Gantry columns must come apart for transport and go back to exactly the same place. Design the end plate for them; the same plate goes on top and bottom.

From the column's centre: the column is a 250 x 200 x 8 mm box, 250 across the track. Below, it stands on a carriage whose top plate is 250 mm wide across the track and 25 mm thick. The carriage's side walls start 105 mm from the centre. Cables come down inside the column and need an 80 mm passage. Keep within 185 mm of the centre across the track, where cranks pass.

At worst the joint sees 28 kN m of bending across the track together with 101 kN of pull. Columns are set to a gauge on site, and that setting must survive dismantling. 240 a year.

The joint must resist bending, and it must keep a position found on site. So it needs strong bolts and separate dowels.

Four M20 bolts stand at 170 x 260 mm. At 85 mm off centre they end inside the carriage's walls, and at 130 mm they are 30 mm clear of the column's face. Bending adds 28 / 0.17 / 2 = 82 kN to a bolt and the pull 25 kN. Those 107 kN over a 30 mm lever, on 150 mm of plate width, give 205 MPa at 25 mm thickness, so I use S355.

The plate is 300 x 320 mm, laser-cut. It is drilled after welding, because welding pulls it.

Two 12 mm dowel holes lie on a diagonal, 275 mm apart, outside the column where a reamer can reach. They are reamed through both plates once the column is set. An 80 mm hole in the middle passes the cables.

The model, in CadQuery:

```python
"""Column flange."""

import cadquery as cq

CLEAR = {4: 4.5, 5: 5.5, 6: 6.6, 8: 9, 10: 11, 12: 13.5, 16: 17.5, 20: 22}  # ISO 273 clearance holes
DUCT_D = 80
FLANGE = (300, 320, 25)
FLANGE_BOLTS = (170, 260)
DOWEL_D = 12
DOWELS = [(-45, -130), (45, 130)]

flange = (
    cq.Workplane("XY")
    .box(*FLANGE, centered=(True, True, False))
    .edges("|Z")
    .fillet(5)
)
flange = flange.faces(">Z").workplane(origin=(0, 0, 0)).rarray(*FLANGE_BOLTS, 2, 2).hole(CLEAR[20])
flange = flange.faces(">Z").workplane(origin=(0, 0, 0)).pushPoints(DOWELS).hole(DOWEL_D)
flange = flange.faces(">Z").workplane(origin=(0, 0, 0)).hole(DUCT_D)

result = flange
```
